The links that carry a slope mower's deck are 6 mm steel plates with a 14.3 mm hole at each end, and they swing up to 113 degrees about M10 bolts. Between bolt and link goes a replaceable bearing piece, which also keeps the link off the steel plate beside it; a 20 mm washer and a locknut close the far side. It carries up to 1,400 N, slowly, with grease but in mud, and 2,400 are needed a year, eight to a machine.

The bolt must be tight while the link stays free, so the bush is a sleeve that the bolt clamps and the link turns on. Under its 2 mm flange it is 7 mm long, which leaves the 6 mm link 1 mm of float. The 20 mm flange spaces the link from its neighbour and matches the washer opposite.

It is 14 mm outside, with a 10.2 mm bore for the bolt. Pressure is 1,400 / (14 x 6) = 17 MPa, easy for greased phosphor bronze, which also wears before the steel link does. It is turned from bar.

The thin wall is its limit. Its chamfered end has only 55 mm², so the locknut gets about 15 N m: that clamps with 7.5 kN, or 136 MPa in the bronze.

CAD program (CadQuery, mm):

```python
"""Link bush."""

import cadquery as cq

BUSH_FLANGE = 2
LINK_BUSH_D = 14
LINK_BUSH_L = 9


def bush(d, bore, flange_d, length, flange=BUSH_FLANGE):
    """Flanged bush whose flange stands on z = 0."""
    return (
        cq.Workplane("XY")
        .circle(flange_d / 2)
        .extrude(flange)
        .union(cq.Workplane("XY").circle(d / 2).extrude(length).faces(">Z").edges().chamfer(0.4))
        .cut(cq.Workplane("XY").circle(bore / 2).extrude(length))
    )


result = bush(LINK_BUSH_D, 10.2, 20, LINK_BUSH_L)
```
